Wanted: the shaft between gear wheel and propeller on a toy quadcopter. Heights are in mm from the lower end of the wheel's hub.

- Plastic wheel hub: 3.0 bore, from 0 to 6.25, pushed on from below. It must neither turn nor slide off.
- Two ball bearings with 3 mm bores, at 6.5 to 8.5 and 25.4 to 27.4. The shaft goes in from below and turns with their inner rings.
- Propeller: starts at 27.65, has a bore with its floor at 37.5, and is held by a 1.4 mm screw across the shaft at 30.5. Owners change it at home.
- 7.7 mN m and 0.42 N of upward pull, at 4,700 rpm.
- Every gram counts.
- 400,000 a year.

The bearings ask for an exact 3 mm surface. Steel tube can be bought ground to size, so the shaft is sawn from it and its outside needs no further machining where the bearings sit. The 1.6 mm bore saves 0.6 g against a solid bar: π/4 × 1.6² × 37 × 7.85 mg/mm³. The wall of 0.7 mm is still thick enough to knurl.

The length is 37 mm, which leaves 0.5 mm above the end in the propeller's bore. So only the cross screw sets the propeller's height. Its hole is 1.5 mm, a free fit for the 1.4 mm screw. The torque loads the screw with 7.7 / 2.3 = 3.3 N at each wall.

The lowest 5 mm are knurled to 3.08 mm and bite into the wheel's hub. The knurl is at the lower end because the shaft goes in from below, so it never has to pass a bearing. Both ends are chamfered by 0.3 mm to enter cleanly.

The model, in CadQuery:

```python
"""Rotor shaft."""

import cadquery as cq

LEAD_IN = 0.3
GEAR_Z = 13.5
GEAR_HUB_BELOW = 3.5
SHAFT_D, SHAFT_BORE, SHAFT_L, SHAFT_Z = 3, 1.6, 37, GEAR_Z - GEAR_HUB_BELOW  # tube that is sold ground to g6, thick enough to knurl
KNURL_D, KNURL_L, SHAFT_HOLE_D = 3.08, 5, 1.5  # the knurl is drawn smooth
PROP_SCREW_Z = 40.5

knurl = cq.Workplane("XY").circle(KNURL_D / 2).extrude(KNURL_L)
cross_hole = (
    cq.Workplane("XZ", origin=(0, 0, PROP_SCREW_Z - SHAFT_Z))
    .circle(SHAFT_HOLE_D / 2)
    .extrude(SHAFT_D, both=True)
)

shaft = (
    cq.Workplane("XY")
    .circle(SHAFT_D / 2)
    .extrude(SHAFT_L)
    .union(knurl)
    .faces("<Z or >Z")
    .edges()
    .chamfer(LEAD_IN)
    .faces(">Z")
    .workplane()
    .hole(SHAFT_BORE)
    .cut(cross_hole)
)

result = shaft
```
